This slider guides one end of a track idler's axle along a slot while the belt is tensioned or changed, and when a stone runs into the track and the sprung idler gives way by up to 10 mm. The slot is in a 5 mm steel wall; it is 24.6 mm high and 85 mm long with 3 mm corner radii, and the axle must travel 53 mm in it. An M12 bolt clamps the slider between the fork leg, 0.5 mm inside the wall, and a washer of 37 mm diameter outside. The bolt stays tight while the axle moves. If the whole robot rests on one idler, each slider carries 2.25 kN vertically. Belt tension goes elsewhere. Mud and water are constant; allow for 120 pieces a year.

A bolt that stays tight must not pinch the wall. The block is therefore 6 mm thick against the wall's 5. Leg and washer clamp on the block, and 0.5 mm remains free on each side of the wall.

Length follows from the travel: 85 less 53 leaves 32 mm. Height is 24 mm, for 0.3 mm of play above and below. The corners have the slot's own 3 mm radius, so the block goes right home at both ends.

The flat part of an edge is 26 mm long. On the 5 mm wall, 2.25 kN gives 2,250 / 130 mm² = 17 MPa, low enough for a sliding face in grit.

I choose stainless 316 because rust would close 0.3 mm of play and paint would wear off. The block is a flat profile with one 12.5 mm hole, so it is laser-cut and tumbled.

The model, in CadQuery:

```python
"""Axle block. Thicker than the slotted wall, so that the axle slides with its bolts tight."""

import cadquery as cq

AXLE_BLOCK = (32, 24, 6)

length, height, t = AXLE_BLOCK
result = (
    cq.Workplane("XY")
    .rect(length, height)
    .extrude(t)
    .edges("|Z")
    .fillet(3)
    .faces(">Z")
    .workplane()
    .hole(12.5)
)
```
